This is the pin on which a small spring clip swings, in the front guard of a floor fan. The clip is 0.4 mm thick where it turns, with a 4.2 mm hole, and must swing freely by finger through 116° for the life of the fan. The pin sits in the guard's flat steel rim, 2 mm thick, through a 3.2 mm hole that is countersunk at 90° to 5.5 mm on the back. Another rim closes flat against that back, so nothing may stand out there. Four per fan makes 200,000 a year. The rim is already chromed when the pin goes in.

If the joint were simply clamped tight, the clip would jam, so the rivet has a shoulder that stops on the rim. The shoulder is 4 mm in diameter and 0.5 mm high, against a clip of 0.4 mm: 0.1 mm of end play remains, as long as the shoulder doesn't sink into the rim. It bears there only on a ring 0.4 mm wide round the 3.2 mm hole, 4.5 mm² in all, and too hard a blow on the tail would press it in and jam the clip. So the tail is rolled down by an orbital riveter, which needs far less force than a straight blow, to a stop at flush, and the first rivets of each set-up are checked for a clip that still swings. In the 4.2 mm hole it runs with 0.2 mm of play.

The domed head is 6 mm across, so it overlaps the clip's hole by 0.9 mm all round, and 1.6 mm high.

A 3 mm shank passes through the rim. Its tail is upset into the countersink and ends flush with the back, so the second rim can lie flat.

Cold-heading steel C10C suits both steps: the head and shoulder are formed in one, and the tail still spreads without cracking. It is nickel plated before setting.

The part in OpenSCAD (millimetres):

```openscad
// Clip rivet. Its shoulder seats on the rim at z = 0, and its tail is upset into the rim's countersink.

$fn = 96;

RIM_T = 2;
CLIP_T = 0.4;
CLIP_RIVET_D = 3;
CLIP_RIVET_HEAD = 6;
CLIP_RIVET_K = 1.6;
CLIP_SHOULDER_D = 4;
CLIP_SHOULDER_H = CLIP_T + 0.1;  // the clip swings freely on it
CLIP_SINK = 5.5;  // the clips' rivets are set flush with the back of the front rim
staked = true;

sink = (CLIP_SINK - CLIP_RIVET_D) / 2;
tail = sink * (pow(CLIP_SINK, 2) + CLIP_SINK * CLIP_RIVET_D - 2 * pow(CLIP_RIVET_D, 2)) / (3 * pow(CLIP_RIVET_D, 2));

dome_r = (pow(CLIP_RIVET_HEAD / 2, 2) + pow(CLIP_RIVET_K, 2)) / (2 * CLIP_RIVET_K);
half = atan2(CLIP_RIVET_K, CLIP_RIVET_HEAD / 2);  // half the angle of the dome's arc
dome_steps = 24;

head = [
    for (i = [0 : dome_steps])
        let (a = 2 * half * i / dome_steps)
        [dome_r * sin(a), CLIP_SHOULDER_H + CLIP_RIVET_K - dome_r * (1 - cos(a))]
];
shoulder = [
    [CLIP_SHOULDER_D / 2, CLIP_SHOULDER_H],
    [CLIP_SHOULDER_D / 2, 0]
];
shank = staked
    ? [
        [CLIP_RIVET_D / 2, 0],
        [CLIP_RIVET_D / 2, sink - RIM_T],
        [CLIP_SINK / 2, -RIM_T],
        [0, -RIM_T]
    ]
    : [
        [CLIP_RIVET_D / 2, 0],
        [CLIP_RIVET_D / 2, -(RIM_T + tail)],
        [0, -(RIM_T + tail)]
    ];

module rivet() {
    rotate_extrude()
        polygon(concat(head, shoulder, shank));
}

rivet();
```
